Between the motor shaft of a benchtop centrifuge and its lift-off rotor sits this part, which must centre, drive and hold the rotor at 4000 rpm with 40 W, or 40 / 419 = 0.1 N m. Heights count from the motor's top face: the 8 mm shaft ends at 17 mm and has a flat 3.5 mm from its axis, closed at both ends, from 4 to 11 mm; a 25 mm bearing boss rises to 2 mm; the rotor's 12 mm bore runs from 12 to 33 mm, with a cross slot 3.6 to 4 mm wide and 10.5 mm deep in its lower end, and above it come a 1 mm disc spring of 930 N and an 8 mm high M8 thumb nut. If the slot misses its driver, the nut must not start; blood and 70 % ethanol reach the part, and 4,000 are made a year.

Concentric diameters decide how true the rotor runs, so the hub is turned, in 303 stainless, which cuts easily and stands blood and ethanol.

The 8 mm bore is 14 mm deep and closed. It bottoms on the shaft's end, which sets the rotor's height. An M4 set screw hits the middle of the flat; as the flat is closed, the hub cannot lift off. The 28 mm collar gives that screw 10 mm of thread, roofs the bearing boss and carries the rotor on its top.

The spigot is 11.96 mm in a 12 mm bore, so the rotor sits at most 0.02 mm off centre. A 3 mm cross hole takes the drive pin, whose top is 10.1 mm above the collar. A rotor that misses the pin stands that much higher and hides the whole 8.5 mm of thread.

Below the thread a 6.2 mm neck lets the tool run out. The disc spring loads it with 930 / 30 = 31 N/mm².

The part in build123d (millimetres):

```python
"""Hub; z = 0 is its underside, 3 mm above the motor's top face."""

from build123d import *

SHAFT_D = 8
HUB_D = 28
HUB_COLLAR = 9
HUB_BORE = 14
HUB_L = 38.5
SPIGOT_D, SPIGOT_L, NUT_THREAD, RELIEF_D, RELIEF_L = 11.96, 18, 8, 6.2, 3
SET_SCREW_Z = 4.5
DRIVE_PIN_Z = 17.6
DRIVE_PIN_D = 3
LOW = (Align.CENTER, Align.CENTER, Align.MIN)


def spun(*section):
    """A body of revolution about z through (r, z) corners; a corner in a list is the middle of an arc."""
    with BuildPart() as body:
        with BuildSketch(Plane.XZ):
            with BuildLine():
                ring = [*section, *section[:2]]
                for a, b, c in zip(ring, ring[1:], ring[2:]):
                    if isinstance(b, list):
                        ThreePointArc(a, tuple(b), c)
                    elif not isinstance(a, list):
                        Line(a, b)
            make_face()
        revolve(axis=Axis.Z)
    return body.part


neck, r, stud = HUB_COLLAR + SPIGOT_L, HUB_D / 2, NUT_THREAD / 2
with BuildPart() as hub:
    add(spun((0, HUB_BORE), (SHAFT_D / 2, HUB_BORE), (SHAFT_D / 2, 0), (r - 0.5, 0), (r, 0.5), (r, HUB_COLLAR), (SPIGOT_D / 2, HUB_COLLAR), (SPIGOT_D / 2, neck - 1),
             (SPIGOT_D / 2 - 1, neck), (RELIEF_D / 2, neck), (RELIEF_D / 2, neck + RELIEF_L), (stud, neck + RELIEF_L), (stud, HUB_L - 1), (stud - 1, HUB_L), (0, HUB_L)))
    with Locations(Pos(Z=SET_SCREW_Z) * Rot(Y=90)):
        Cylinder(2, r, align=LOW, mode=Mode.SUBTRACT)
    with Locations(Pos(Z=DRIVE_PIN_Z) * Rot(X=90)):
        Cylinder(DRIVE_PIN_D / 2, HUB_D, mode=Mode.SUBTRACT)

result = hub.part
```
